- Half of a toggle clamp's housing, split on its centre plane. Six M5 screws and two 6 mm dowels join the halves.
- Datum: arm shaft axis at the split; x to the nose, z up; depths from the split.
- Linkage: needs 9 mm depth.
- Shaft: needle bearing 28 × 10 at depth 9 to 19, then a 22 × 1.5 O-ring. Load 8 kN.
- Hardened roller track: 90 × 22, x −54 to 36, centred on z 26.9, back at depth 18.7. Load 8 kN upward.
- Cylinder: x −102, z 27; 26 mm pilot, M6 on a 38 mm square.
- Mount: z −3; M6 at x −58.5 and −32.5, dowel at −45.5, all at depth 18.
- Sensor cover: z 63; M5 at x −47, depth 13.5. Two sensors hang from it down to z 38.5, at x −92.5 and −16.3; their posts reach depth 8.5.
- Rod: 21 mm flags (collars) on z 27, which the sensors look at, run back to x −95.2.
- Hard stop: x 33.5 to 47.5, z 11 to 34, to depth 9. Its M5 screw at z 16 and the release button at z 25.5 pass through the nose on the split.
- Swinging fork ahead of x −27: legs at depth 22.5, bridge 62 mm from the shaft at its nearest.
- Spatter, water. 300 yearly.

The seats of shaft, track and linkage open toward the split, so I mill them from that face in one holding. Bearing, track and dowel holes then keep their positions to each other. The outside, rear, bottom and top follow. At 300 a year, 6061-T6 from solid avoids casting tools, and hard anodising protects the skin.

Behind x = −27 the half is 25 mm deep, which leaves 6.3 mm behind the track and metal for the mount's threads. Ahead of it the fork's legs pass at 22.5 mm, so the wall steps in to 21 mm, with 2.3 mm left behind the track. Only a 34 mm boss round the shaft stands at 22 mm, to cover bearing and O-ring. The nose is cut to a 61 mm radius, 1 mm inside the bridge.

The bearing seat is 27.97 mm, a press fit for a thin drawn cup. Pocket corners of 3.2 mm or more suit a 6 mm cutter. The outer face also has four M8 threads on a 33 mm square.

The part in build123d (millimetres):

```python
"""Near head half."""

import math
from typing import NamedTuple
from build123d import *

XP = (1, 0, 0)
ZP = (0, 0, 1)
ZM = (0, 0, -1)
SIDES = (-1, 1)  # near, far
PITCH = {2.5: 0.45, 3: 0.5, 4: 0.7, 5: 0.8, 6: 1, 8: 1.25, 10: 1.5}  # ISO 261 coarse
CLEAR = {3: 3.4, 4: 4.5, 5: 5.5, 6: 6.6, 8: 9}  # ISO 273 medium
G18 = 9.728
G18_CORE = 8.8
DOWEL = 6
LEAD = 0.5  # lead-in at the mouth of a hole
POINT = 140  # carbide drills
PRESS = 0.03  # interference in ground, reamed or bored seats
POCKET_R = 5.2
MOUNT_X, MOUNT_L, MOUNT_W = -45.5, 26, 36  # bottom mount: four M6 and two dowels
MOUNT_DOWEL_DEPTH, MOUNT_FLOAT = 6.5, 1  # the far dowel stands in a short slot, so that the split's film doesn't count
AXIS_Z = 27  # cylinder axis above the shaft
HEAD_REAR, HEAD_STEP, HEAD_TOP, HEAD_BOTTOM, DECK_END = -102, -27, 63, -3, -8
MOUNT_HALF, NOSE_HALF, BOSS_HALF, BOSS_D = 25, 21, 22, 34
NOSE_X, NOSE_TOP, NOSE_BOTTOM, NOSE_R, NOSE_CHAMFER = 50.5, 55, -23, 61, 13
CHIN_Z, CHIN_REAR, CHIN_NECK, CHIN_RAMP = -19, -14, -20, (3, 10)
HEAD_CORNER = 3.2  # inside corners, for a 6 mm cutter
SIDE_X, SIDE_PITCH, SIDE_DOWEL_X = -56.5, 33, 6  # side mount: four M8 and two dowels
TOOLING_HOLE = (-69, 3.5)
BUTTON_Z, STOP_SCREW_Z, NOSE_HOLE = 25.5, 16, 6
BREATHER_X, BREATHER_Y = 27, 8
HEAD_SCREWS = [(-80.5, 3.5), (-51.5, 44.5), (-2, 46), (26, 45), (42.5, 3), (34, -14.5)]
HEAD_SCREW_SEAT = 15.5
ROOM_HALF, ROOM_REAR, ROOM_FLOOR, ROOM_ROOF, HUB_ROOM = 9, -97.5, 15.5, 39, 16.5
FLAG_WAY_H, FLAG_WAY_DEEP = 13, 11.2  # relief in the walls for the flags
WINDOW_END, ISLAND = -11, (-77, -32, 50)  # sensor window and the island that bridges it
BEARING_D = 28
BEARING_W = 10
BEARING_SEAT = BEARING_D - PRESS  # R6, for a drawn cup in light metal
SEAL_SEAT_D, SEAL_SEAT_W, SHAFT_HOLE = 24.5, 2, 22.4  # O-ring 22 x 1.5
TRACK_REAR = -54
TRACK_L = 90
TRACK_W = 22
TRACK_DEEP = 18.7
TRACK_PLAY = 0.2
PILOT_D = 26
PIN_X = 24.5
STROKE = 68.2
CRANK_EYE = 9
ROD_END_NOSE = 9
ROD_END_TAIL = 44.5
OPEN_FLAG = 7
STOP_BACK = 47.5
STOP_BOTTOM = 11
STOP_TOP = 34
STOP_X = PIN_X + ROD_END_NOSE
TAIL_X = PIN_X - ROD_END_TAIL
TRACK_Z = AXIS_Z - TRACK_PLAY / 2  # the rollers bear on the upper flanges
TIE_SQUARE = 38
LOCK_PLUG = 8
LOCK_PLUG_PITCH = 1
LOCK_X = TAIL_X - OPEN_FLAG / 2
COVER_SCREWS = [(-47, -13.5), (-93, 13.5), (-18, 13.5)]


class Holes(NamedTuple):
    """Like holes: their mouths, the way in, the finished diameter and its depth."""

    spots: list
    way: tuple
    d: float
    depth: float
    kind: str = "drill"  # drill, flat (bottomed), ream or tap
    through: bool = False
    sink: tuple = None  # counterbore: diameter, depth
    lead: float = LEAD
    pitch: float = None

    @property
    def thread_pitch(self):
        return self.pitch or PITCH[self.d]

    @property
    def core(self):
        """The drill."""
        if self.kind == "tap":
            return G18_CORE if self.d == G18 else round(self.d - self.thread_pitch + 0.001, 1)
        return round(self.d - 0.2, 1) if self.kind == "ream" else self.d

    @property
    def drilled(self):
        """How deep the drill's full diameter goes."""
        if self.through or self.kind in ("drill", "flat"):
            return self.depth
        return self.depth + (1 if self.kind == "ream" else round(2 * self.thread_pitch, 1))


def cut_holes(table):
    """Cuts each set of holes into the part that is being built."""
    for h in table:
        mouth = (h.sink[0] if h.sink else h.d) / 2
        rim = [(0, 0.3), (mouth + h.lead + 0.3 * bool(h.lead), 0.3), (mouth, -h.lead)]
        if h.sink:
            rim += [(mouth, -h.sink[1]), (h.d / 2, -h.sink[1])]
        if h.through:
            rim += [(h.d / 2, -h.depth - 0.3), (0, -h.depth - 0.3)]
        else:
            point = 0 if h.kind == "flat" else h.core / 2 / math.tan(math.radians(POINT / 2))
            rim += [(h.d / 2, -h.depth)] + [(h.core / 2, -h.depth), (h.core / 2, -h.drilled)] * (h.core < h.d) + [(0, -h.drilled - point)]
        tool = Solid.revolve(Face(Wire.make_polygon([(r, 0, z) for r, z in rim])), 360, Axis.Z)
        with Locations(*[Plane(spot, z_dir=-Vector(h.way)) for spot in h.spots]):
            add(tool, mode=Mode.SUBTRACT)


def outline(corners, plane=Plane.XY):
    """A sketch through corners (a, b) or (a, b, radius)."""
    with BuildSketch(plane) as sketch:
        with BuildLine():
            Polyline(*[c[:2] for c in corners], close=True)
        make_face()
        for a, b, radius in (c for c in corners if len(c) == 3):
            fillet(sketch.vertices().sort_by_distance((a, b, 0))[0], radius)
    return sketch.sketch


MOUNT_SCREWS = [(MOUNT_X + a * MOUNT_L / 2, b * MOUNT_W / 2) for b in SIDES for a in SIDES]
MOUNT_DOWELS = [(MOUNT_X, b * MOUNT_W / 2) for b in SIDES]
SIDE_SCREWS = [(SIDE_X + a * SIDE_PITCH / 2, AXIS_Z + b * SIDE_PITCH / 2) for a in SIDES for b in SIDES]
SIDE_DOWELS = [(SIDE_X - b * SIDE_DOWEL_X, AXIS_Z + b * SIDE_PITCH / 2) for b in SIDES]
TIE_RODS = [(a * TIE_SQUARE / 2, b * TIE_SQUARE / 2) for a in SIDES for b in SIDES]


def head_holes(side):
    inward, outward = (0, -side, 0), (0, side, 0)
    table = [
        Holes([(x, 0, z) for x, z in SIDE_DOWELS], outward, DOWEL, MOUNT_HALF, "ream", True),
        Holes([(x, side * MOUNT_HALF, z) for x, z in SIDE_SCREWS], inward, 8, 10, "tap", lead=0.3),
        Holes([(HEAD_REAR, y, AXIS_Z + z) for y, z in TIE_RODS if y * side > 0], XP, 6, 12, "tap"),
        Holes([(x, y, HEAD_BOTTOM) for x, y in MOUNT_SCREWS if y * side > 0], ZP, 6, 12.6, "tap", lead=0.3),
        Holes([(x, y, HEAD_TOP) for x, y in COVER_SCREWS if y * side > 0], ZM, 5, 9, "tap"),
    ]
    if side < 0:
        return table + [
            Holes([(*MOUNT_DOWELS[0], HEAD_BOTTOM)], ZP, DOWEL, MOUNT_DOWEL_DEPTH, "ream"),
            Holes([(x, 0, z) for x, z in HEAD_SCREWS], outward, 5, 11, "tap"),
            Holes([(TOOLING_HOLE[0], -MOUNT_HALF, TOOLING_HOLE[1])], inward, 5.5, 10, lead=0.3),
        ]
    for half, zone in ((MOUNT_HALF, HEAD_SCREWS[:2]), (NOSE_HALF, HEAD_SCREWS[2:])):
        table += [Holes([(x, half, z) for x, z in zone], inward, CLEAR[5], half, through=True, sink=(9.5, half - HEAD_SCREW_SEAT), lead=0.3)]
    return table + [
        Holes([(LOCK_X - STROKE, MOUNT_HALF, AXIS_Z)], inward, LOCK_PLUG, MOUNT_HALF - FLAG_WAY_DEEP, "tap", True, lead=0.3, pitch=LOCK_PLUG_PITCH),
        Holes([(BREATHER_X, BREATHER_Y, NOSE_BOTTOM)], ZP, 6, 7, "tap", lead=0.3),
        Holes([(BREATHER_X, BREATHER_Y, NOSE_BOTTOM)], ZP, 4, 11.5, lead=0),
    ]


def head_outline():
    nose = [(HEAD_REAR, HEAD_BOTTOM), (CHIN_NECK, HEAD_BOTTOM, POCKET_R), (CHIN_REAR, CHIN_Z, HEAD_CORNER), (CHIN_RAMP[0], CHIN_Z, 2 * HEAD_CORNER), (CHIN_RAMP[1], NOSE_BOTTOM),
            (NOSE_X - NOSE_CHAMFER, NOSE_BOTTOM), (NOSE_X, NOSE_BOTTOM + NOSE_CHAMFER), (NOSE_X, NOSE_TOP), (DECK_END, NOSE_TOP), (DECK_END, HEAD_TOP), (HEAD_REAR, HEAD_TOP)]
    with BuildSketch() as swing:  # what the fork's bridge sweeps
        Rectangle(NOSE_R, NOSE_R, align=Align.MIN)
        Circle(NOSE_R, mode=Mode.SUBTRACT)
    with BuildSketch(Plane.XZ) as sketch:
        add(outline(nose))
        add(swing.sketch, mode=Mode.SUBTRACT)
    return sketch.sketch


def head_room():
    """The room for rod end, links, crank, stop and sensors."""
    r, (left, right, top) = HEAD_CORNER, ISLAND
    floor = [(ROOM_REAR, ROOM_FLOOR, r), (-27, ROOM_FLOOR, r), (-13, -8.5), (2, -15.3), (STOP_X + 1, -13, CRANK_EYE + 1), (STOP_X + 1, STOP_BOTTOM), (STOP_BACK, STOP_BOTTOM, r)]
    roof = [(STOP_BACK, STOP_TOP, r), (TRACK_REAR + TRACK_L, STOP_TOP), (TRACK_REAR + TRACK_L, ROOM_ROOF, r), (WINDOW_END, ROOM_ROOF, r), (WINDOW_END, HEAD_TOP + 1), (ROOM_REAR, HEAD_TOP + 1)]
    with BuildSketch(Plane.XZ) as sketch:
        add(outline(floor + roof))
        Circle(HUB_ROOM)
        add(outline([(left, ROOM_ROOF, r), (right, ROOM_ROOF, r), (right, top, r), (left, top, r)]), mode=Mode.SUBTRACT)
    return sketch.sketch


side = -1

out = (0, side, 0)
with BuildPart() as half:
    extrude(head_outline(), MOUNT_HALF, dir=out)
    with BuildSketch(Plane.XZ.offset(-side * NOSE_HALF)):
        with Locations((HEAD_STEP, 0)):
            Rectangle(2 * NOSE_R, 4 * NOSE_R, align=(Align.MIN, Align.CENTER))
    extrude(amount=MOUNT_HALF, dir=out, mode=Mode.SUBTRACT)
    with BuildSketch(Plane.XZ):  # boss round the shaft seal
        Circle(BOSS_D / 2)
    extrude(amount=BOSS_HALF, dir=out)
    extrude(head_room(), ROOM_HALF, dir=out, mode=Mode.SUBTRACT)
    with BuildSketch(Plane.XZ):  # seat of the track liner
        with Locations((TRACK_REAR + TRACK_L / 2, TRACK_Z)):
            RectangleRounded(TRACK_L, TRACK_W, HEAD_CORNER)
    extrude(amount=TRACK_DEEP, dir=out, mode=Mode.SUBTRACT)
    with BuildSketch(Plane.XZ):  # way for the flags
        with Locations((HEAD_REAR, AXIS_Z)):
            Rectangle(TRACK_REAR - HEAD_REAR + HEAD_CORNER, FLAG_WAY_H, align=(Align.MIN, Align.CENTER))
    extrude(amount=FLAG_WAY_DEEP, dir=out, mode=Mode.SUBTRACT)
    shoulder = ROOM_HALF + BEARING_W  # seats of the needle bearing and the O-ring
    seats = [(0, 0), (BEARING_SEAT / 2 + 0.4, 0), (BEARING_SEAT / 2 + 0.4, ROOM_HALF), (BEARING_SEAT / 2, ROOM_HALF + 0.4), (BEARING_SEAT / 2, shoulder), (SEAL_SEAT_D / 2, shoulder),
             (SEAL_SEAT_D / 2, shoulder + SEAL_SEAT_W), (SHAFT_HOLE / 2, shoulder + SEAL_SEAT_W), (SHAFT_HOLE / 2, MOUNT_HALF), (0, MOUNT_HALF)]
    revolve(outline([(r, side * y) for r, y in seats]), Axis.Y, mode=Mode.SUBTRACT)
    with BuildSketch(Plane.YZ.offset(HEAD_REAR)):  # seat of the front cap's pilot
        with Locations((0, AXIS_Z)):
            Circle(PILOT_D / 2)
    extrude(amount=ROOM_REAR - HEAD_REAR + HEAD_CORNER, mode=Mode.SUBTRACT)
    with BuildSketch(Plane.YZ.offset(NOSE_X)):
        with Locations((0, BUTTON_Z), (0, STOP_SCREW_Z)):
            Circle(NOSE_HOLE / 2)
    extrude(amount=STOP_BACK - NOSE_X - 1, mode=Mode.SUBTRACT)
    cut_holes(head_holes(side))
    if side > 0:
        for width, depth, taper in ((DOWEL, MOUNT_DOWEL_DEPTH, 0), (DOWEL + 2 * LEAD, LEAD, 45)):  # the far dowel's slot and its lead-in
            with BuildSketch(Plane.XY.offset(HEAD_BOTTOM)):
                with Locations(MOUNT_DOWELS[1]):
                    SlotCenterToCenter(MOUNT_FLOAT, width, rotation=90)
            extrude(amount=depth, taper=taper, mode=Mode.SUBTRACT)

result = half.part
```
